We need the heat-transfer surface for a small air conditioner's cooling coil. The unit is rated at 1.47 kW of cooling. Sixteen horizontal copper tubes, 7 mm in diameter once expanded, run 285 mm between two end plates. Take the lowest front tube as datum. The front row has eight tubes at 21 mm pitch; the rear row has eight more, 18.2 mm behind and 10.5 mm higher.

About 225 m³/h of room air crosses the tubes from the front, and moisture condenses on the surface and must run down into an open tray, whose floor is 14 mm below the datum. A filter lies 17 mm in front, a fan cover 45 mm behind and an air duct 164 mm above. The surface must pass heat to the tubes and keep its own spacing when the coil is stacked. The unit sells 200,000 a year and has a tight cost aim.

Many thin upright sheets give the most surface for the least metal, and water runs straight down them. I use 0.1 mm aluminium 3003-H14, pierced, collared, louvred and cut in a high-speed fin die.

Each fin is 36.4 × 168 mm, half a row pitch beyond the tubes at front and back. Sixteen collars, 1.5 mm high, reach to the next fin, to set the pitch without spacers and give the expanded tube a band of metal to grip. That puts 190 fins in 285 mm, or 38 million a year, and about 2.1 m² of surface. The 1.4 mm gaps leave room for air and drops.

Plain collars wouldn't hold that pitch safely. Their tips would be only 0.08 mm wide and meet the rim of the next fin's hole, which drawing rounds off, so they could slip into it. The die therefore flares each tip to 8 mm across, with the collar still 1.5 mm high. The flare reaches 0.5 mm beyond the edge of the 7 mm hole, and so bears on flat foil.

The fin has louvres. They pass more heat for the same area, but they need a more complex die and hold more water and lint. With plain fins the coil would fall short of the 1.47 kW rating; by how much isn't measured yet. Eight louvres, 1 mm wide and 10 mm long, stand upright between each tube and the next in its row. Each is cut free on three sides and bent up 0.5 mm about its front edge, which leaves 0.9 mm to the next fin for air and drops. All rise to the collars' side, as the first fin's other side lies against an end plate.

How much cooling the louvres win back isn't measured either, and they slow the air somewhat. Before the die is made, the coil must show the rating on test, wet and with the unit's own fan. Until it does, I count the rating as missed.

CAD program (FreeCAD, mm):

```python
"""Evaporator fin.

The origin is the fin's lower front corner, with y to the rear and z up.
The lowest front tube, the brief's datum, lies at y = 9.1, z = 5.25.
"""

import FreeCAD as App
import Part
from FreeCAD import Vector
from math import cos, radians, tan

RIB_DRAFT = 0.6
TUBE_D = 7
TUBE_PITCH = 21
FOIL = 0.1
ROW_PITCH = TUBE_PITCH * cos(radians(30))  # wide enough for a return bend from row to row
FIN_PITCH = 1.5  # the louvred coil has yet to show its rating on test
EVAP_TUBES = 8
FLARE_D = 8  # wider than the next fin's hole, so that the collars can't slip into it
LOUVRES, LOUVRE_W, LOUVRE_L, LOUVRE_RISE = 8, 1, 10, 0.5  # number between two tubes of a row, and size of each


def tube_holes(count):
    """Tube centres (y, z) in a fin: up the front row, then up the rear row."""
    return [((row + 0.5) * ROW_PITCH, (k + 0.25 + row / 2) * TUBE_PITCH) for row in (0, 1) for k in range(count)]


def louvre_corners(count):
    """Lower front corners (y, z) of the louvres, which stand midway between the tubes of a row."""
    return [
        (y + (2 * i + 0.5 - LOUVRES) * LOUVRE_W, z + (TUBE_PITCH - LOUVRE_L) / 2)
        for k, (y, z) in enumerate(tube_holes(count), 1)
        if k % count  # none above a row's top tube
        for i in range(LOUVRES)
    ]


count = EVAP_TUBES
axis = Vector(1, 0, 0)

foil = Part.makeBox(FOIL, 2 * ROW_PITCH, count * TUBE_PITCH)
root_r = TUBE_D / 2 + FOIL
tip_r = root_r - FIN_PITCH * tan(radians(RIB_DRAFT))  # drawing thins them toward the tip
collars = [Part.makeCone(root_r, tip_r, FIN_PITCH, Vector(0, y, z), axis) for y, z in tube_holes(count)]
bores = [
    Part.makeCylinder(TUBE_D / 2, 4 * FIN_PITCH, Vector(-2 * FIN_PITCH, y, z), axis)
    for y, z in tube_holes(count)
]

flares = [
    Part.makeCylinder(FLARE_D / 2, FOIL, Vector(FIN_PITCH - FOIL, y, z), axis)
    for y, z in tube_holes(count)
]

# Each louvre is cut free on three sides and bent toward the next fin about its front edge
reach = (LOUVRE_W**2 - LOUVRE_RISE**2) ** 0.5
window = Part.makeBox(FOIL, LOUVRE_W, LOUVRE_L)
profile = Part.makePolygon([
    Vector(0, 0, 0),
    Vector(FOIL, 0, 0),
    Vector(FOIL + LOUVRE_RISE, reach, 0),
    Vector(LOUVRE_RISE, reach, 0),
    Vector(0, 0, 0),
])
louvre = Part.Face(profile).extrude(Vector(0, 0, LOUVRE_L))
places = [Vector(0, y, z) for y, z in louvre_corners(count)]
windows = [window.translated(place) for place in places]
louvres = [louvre.translated(place) for place in places]

result = foil.cut(windows).fuse(louvres + collars + flares).cut(bores).removeSplitter()
Part.show(result)
```
